This vessel surrounds a 450 °C hot plate, in vacuum or at up to 2.8 bar gauge. Coordinates start at the middle of its top face, z up, y forward. A 430 mm square lid seals on a 6.99 mm rubber cord along a 378 mm square with 33 mm corners. The hot zone needs 340 x 340 x 110 mm, less a 2 mm square notch at each upright corner; its four posts stand at (±100, ±120). Through the floor pass 28 mm aluminium tubes at (120, ±50) and (-120, 50), 23 mm electrode bushes at (±140, -140), and ten 1/4 inch ports. On each side, four 16 mm lock pins at z -52, y -138, -38, 62 and 162 pull upward with 5 kN each. Cooling water connects at the rear, x ±194, z -112. M10 screws from below at (±195, ±120) hold the vessel. It carries the lid's two hinge blocks (M8 at the rear, x ±97 and ±123, z -27), the plates of two lock cylinders (M8 at the rear, x ±158 and ±183, z -52), the hand vent's post (M10 from below at (-6, 76) and (66, 76)), the lid sensor (M3 at the front, x 92 and 108, z -15) and an earth lug (M6 in the side at x 215, y -180, z -132). Thirty are needed a year.

Vacuum, pressure and cooling all favour one solid piece without long welds, so I mill it from a block of 6061-T6, 430 x 430 x 150 mm. The room is 350 mm square and 115 mm deep.

The 40 mm walls hold the seal groove, 27 mm deep pin seats and the water. The 35 mm floor bends at about 9 MPa under 2.8 bar, before allowing for its holes.

The seal groove is a dovetail, 12 mm wide below and 6 mm at its mouth, so the cord can't fall out. A 13 mm hole lets the cutter in.

Gun-drilled passages run along both sides and across the front, near the floor. Round each tube hole, a 3 mm deep moat leaves a 2 mm lip, thin enough to weld to the tube without heating the whole floor.

The part in CadQuery (millimetres):

```python
"""Chamber."""

import cadquery as cq

X, Y, Z = cq.Vector(1, 0, 0), cq.Vector(0, 1, 0), cq.Vector(0, 0, 1)
SIDES = (-1, 1)
G_QUARTER = (13.157, 1.337)
M3 = (3, 0.5)
M5 = (5, 0.8)
M6 = (6, 1)
M8 = (8, 1.25)
M10 = (10, 1.5)
PORT_DEEP = 12
RUN_OUT, DRILL_POINT = 3, 0.3  # pitches drilled past a thread; the point's length in diameters
TUBE = 40
CHAMBER_W, CHAMBER_H, CHAMBER_R, ROOM_W, ROOM_H, ROOM_R = 430, 150, 3, 350, 115, 20
EDGE, FLOOR_T, EYE_SQUARE = CHAMBER_W / 2, CHAMBER_H - ROOM_H, 398
FOOT_X, FOOT_Y = EDGE - TUBE / 2, 120
SEAL_W = 378
SEAL_R = 33
GROOVE_W = 12
GROOVE_H = 5.2
GROOVE_FLANK, GROOVE_ENTRY = 60, 13
WATER_D, WATER_X, WATER_Z = 10, 194, -112
EXHAUST_PORT, VACUUM_PORT, GAUGE_PORT = (120, -50), (120, 50), (-120, 50)
KF_PORTS = (EXHAUST_PORT, VACUUM_PORT, GAUGE_PORT)
PORT_PLAY = 0.1
WELD_MOAT = (32, 44, 3)
GAS_PORT, RELIEF_PORT, SENSOR_PORT, BYPASS_PORT = (-130, 150), (40, -150), (-120, -40), (140, 125)
VENT_PORT = (30, 105)
SWITCH_PORT = (-50, 60)
PROBES = [(s * 20, 172) for s in SIDES]
COOLING_X = 80
COOLING_Y = 150
COOLING_PORTS = [(s * COOLING_X, COOLING_Y) for s in SIDES]
ELECTRODES = ((-140, -140), (140, -140))
BUSH_D = 23
POSTS, POST_SEAT = (200, 240), (10, 7)
LID_T = 40
HINGE_X = 110
HINGE_SCREWS = (-13, 13)
HINGE_SCREW_Z = -47
LOCK_PINS = (-150, -50, 50, 150)
LOCK_PIN_D = 16
LOCK_PIN_L = 45
THRUST_T = 2
LOCK_Z = -52
HOOK_T = 15
HOOK_PLAY = 0.5
GUIDE_AHEAD = 12
HOOK_X = EDGE + THRUST_T + HOOK_PLAY + HOOK_T / 2
GUIDE_TIGHT = 0.04
LOCK_PIN_DEEP = LOCK_PIN_L - THRUST_T - HOOK_T - 2 * HOOK_PLAY
CYLINDER_PLATE_SCREWS = (42, 67)
HEADER_SCREWS = (-21, 21)
VENT_CLAMP = (42, 16.5, 30)
VENT_POST_T = 25
VENT_POST_SCREWS = [(s * 36, VENT_CLAMP[1] + VENT_POST_T / 2) for s in SIDES]
KF_TUBE = 28
SENSOR_X = 100
SENSOR_GAP = 2
SENSOR_SCREWS = ((-8, 14), (8, 14))
CHAMBER_EARTH = (EDGE, 35 - EDGE, -132)


def corners(long, wide):
    return [(i * long / 2, j * wide / 2) for j in SIDES for i in SIDES]


def holes(body, starts, way, d, depth):
    rods = [cq.Solid.makeCylinder(d / 2, depth, cq.Vector(start), way) for start in starts]
    return body.cut(cq.Workplane("XY").newObject(rods))


def core(size):
    """The tap drill."""
    return round(size[0] - size[1] + 0.01, 1)


def drilled(body, starts, way, d, depth):
    """Blind holes that end in the drill's point."""
    points = [cq.Solid.makeCone(d / 2, 0, DRILL_POINT * d, cq.Vector(start) + way * depth, way) for start in starts]
    return holes(body, starts, way, d, depth).cut(cq.Workplane("XY").newObject(points))


def tapped(body, starts, way, size, depth):
    body = holes(body, starts, way, size[0], depth)
    return drilled(body, starts, way, core(size), depth + RUN_OUT * size[1])


def on_level(places, z):
    return [(x, y, z) for x, y in places]


def rounded(long, wide, radius):
    return cq.Sketch().rect(long, wide).vertices().fillet(radius)


def pad(long, wide, radius, z0, z1):
    return cq.Workplane("XY", origin=(0, 0, z0)).placeSketch(rounded(long, wide, radius)).extrude(z1 - z0)


def water_ways(half, z):
    """Three gun-drilled passages in a U, open to the rear; the cross passage is plugged. Each is (mouths, way, diameter, depth)."""
    return [([(s * half, -EDGE, z) for s in SIDES], Y, WATER_D, EDGE + WATER_X + 6), ([(EDGE, WATER_X, z)], -X, WATER_D - 1, EDGE + half)]


FLOOR_PORTS = [([GAS_PORT, RELIEF_PORT, BYPASS_PORT, VENT_PORT, *COOLING_PORTS], 8, G_QUARTER, PORT_DEEP), ([SENSOR_PORT, SWITCH_PORT], 6, G_QUARTER, 14), (PROBES, 3, G_QUARTER, PORT_DEEP)]
GUIDE_SEATS = [([(s * EDGE, y + GUIDE_AHEAD, LOCK_Z) for y in LOCK_PINS], X * -s) for s in SIDES]
CHAMBER_THREADS = [
    *((on_level(places, -CHAMBER_H), Z, size, deep) for places, _, size, deep in FLOOR_PORTS),
    (on_level(corners(2 * FOOT_X, 2 * FOOT_Y), -CHAMBER_H), Z, M10, 21),
    (on_level(corners(EYE_SQUARE, EYE_SQUARE), 0), -Z, M10, 18),  # lifting eyes
    ([(s * HINGE_X + x, -EDGE, LID_T / 2 + HINGE_SCREW_Z) for s in SIDES for x in HINGE_SCREWS], Y, M8, 18),
    ([(s * (HOOK_X - x), -EDGE, LOCK_Z) for s in SIDES for x in CYLINDER_PLATE_SCREWS], Y, M8, 17),
    ([(VENT_PORT[0] + x, VENT_PORT[1] - y, -CHAMBER_H) for x, y in VENT_POST_SCREWS], Z, M10, 18),
    ([(s * WATER_X, -EDGE, WATER_Z + z) for s in SIDES for z in HEADER_SCREWS], Y, M5, 13),
    ([(EDGE, WATER_X, WATER_Z)], -X, G_QUARTER, PORT_DEEP),
    ([(SENSOR_X + x, EDGE, -SENSOR_GAP / 2 - z) for x, z in SENSOR_SCREWS], -Y, M3, 9),
    ([CHAMBER_EARTH], -X, M6, 13),
]

lip, moat, moat_deep = WELD_MOAT

# a dovetail keeps the seal in when the lid lifts
groove_outside, groove_inside = [
    cq.Workplane("XY", origin=(0, 0, -GROOVE_H))
    .placeSketch(rounded(SEAL_W + s * GROOVE_W, SEAL_W + s * GROOVE_W, SEAL_R + s * GROOVE_W / 2))
    .extrude(GROOVE_H, taper=s * (90 - GROOVE_FLANK))
    for s in (1, -1)
]
groove = groove_outside.cut(groove_inside)

chamber = pad(CHAMBER_W, CHAMBER_W, CHAMBER_R, -CHAMBER_H, 0)
chamber = chamber.cut(pad(ROOM_W, ROOM_W, ROOM_R, -ROOM_H, 0))
chamber = chamber.cut(groove)
chamber = holes(chamber, [(0, -SEAL_W / 2, 0)], -Z, GROOVE_ENTRY, GROOVE_H)  # where the dovetail cutter enters
chamber = holes(chamber, on_level(KF_PORTS, -CHAMBER_H), Z, KF_TUBE + PORT_PLAY, FLOOR_T)
# leaves a lip as thin as the stub, for the weld inside
chamber = chamber.cut(
    cq.Workplane("XY", origin=(0, 0, -ROOM_H - moat_deep))
    .pushPoints(KF_PORTS)
    .circle(moat / 2)
    .circle(lip / 2)
    .extrude(moat_deep)
)
chamber = holes(chamber, on_level(ELECTRODES, -CHAMBER_H), Z, BUSH_D, FLOOR_T)
chamber = holes(chamber, on_level(corners(*POSTS), -ROOM_H), -Z, *POST_SEAT)
for places, bore, _, _ in FLOOR_PORTS:
    chamber = holes(chamber, on_level(places, -CHAMBER_H), Z, bore, FLOOR_T)
for mouths, way in GUIDE_SEATS:
    chamber = holes(chamber, mouths, way, LOCK_PIN_D - GUIDE_TIGHT, LOCK_PIN_DEEP)
for row in water_ways(WATER_X, WATER_Z):
    chamber = drilled(chamber, *row)
for row in CHAMBER_THREADS:
    chamber = tapped(chamber, *row)

result = chamber
```
